A welding rectifier is a pile of plates, drawn together by four ties. At each end of the pile a steel pressure disc pushes on a live copper plate, and the two must not touch electrically. Design the layer between them.

From the pile's centre line:
- the steel disc is 57 in diameter, with 0.3 mm chamfers, and presses with 35 kN;
- the ties stand at ±23 and ±33, in insulating tubes 10 across;
- a steel end plate, 72 x 81, lies some 8 mm further out and is also to be screened from the copper.

Up to 25 V stands across the layer. The copper is water-cooled, and a thermostat cuts out at 80 C. The housing leaves 2 mm at most for the layer. 400 are needed a year.

At 25 V even a thin sheet insulates, and height is scarce, so the layer is 1 mm of phenolic laminate. It is loaded only across its thickness: 35 kN on the disc's 56.4 mm flat is 14 MPa.

The sheet is 72 x 81, the same as the steel end plate, and not just as wide as the disc. It therefore also screens the copper from the end plate, and a loose chip has a long way round.

Four holes of 10.2 slip over the ties' tubes, which hold the sheet in place without any fixing. The corners are rounded to 3 mm. It is routed from sheet, since 400 simple pieces a year don't need a punch.

The model, in FreeCAD:

```python
"""Stack insulator. The pile's centre line stands at x = 46, y = 0."""

import FreeCAD as App
import Part
from FreeCAD import Vector


def grid(us, vs):
    return [(u, v) for u in us for v in vs]


STACK_XS = (10, 82)
STACK_W = 81
DIODE_X = sum(STACK_XS) / 2
TIES, TIE_SLEEVE_D = grid((DIODE_X - 23, DIODE_X + 23), (-33, 33)), 10
STACK_INSULATOR_T = 1


def tie_holes(thickness):
    return [Part.makeCylinder((TIE_SLEEVE_D + 0.2) / 2, thickness + 2, Vector(x, y, -1)) for x, y in TIES]


thickness = STACK_INSULATOR_T
holes = tie_holes(thickness)

piece = Part.makeBox(STACK_XS[1] - STACK_XS[0], STACK_W, thickness, Vector(STACK_XS[0], -STACK_W / 2, 0))
corners = [e for e in piece.Edges if e.BoundBox.ZLength > thickness / 2]
piece = piece.makeFillet(3, corners)

result = piece.cut(holes)
Part.show(result)
```
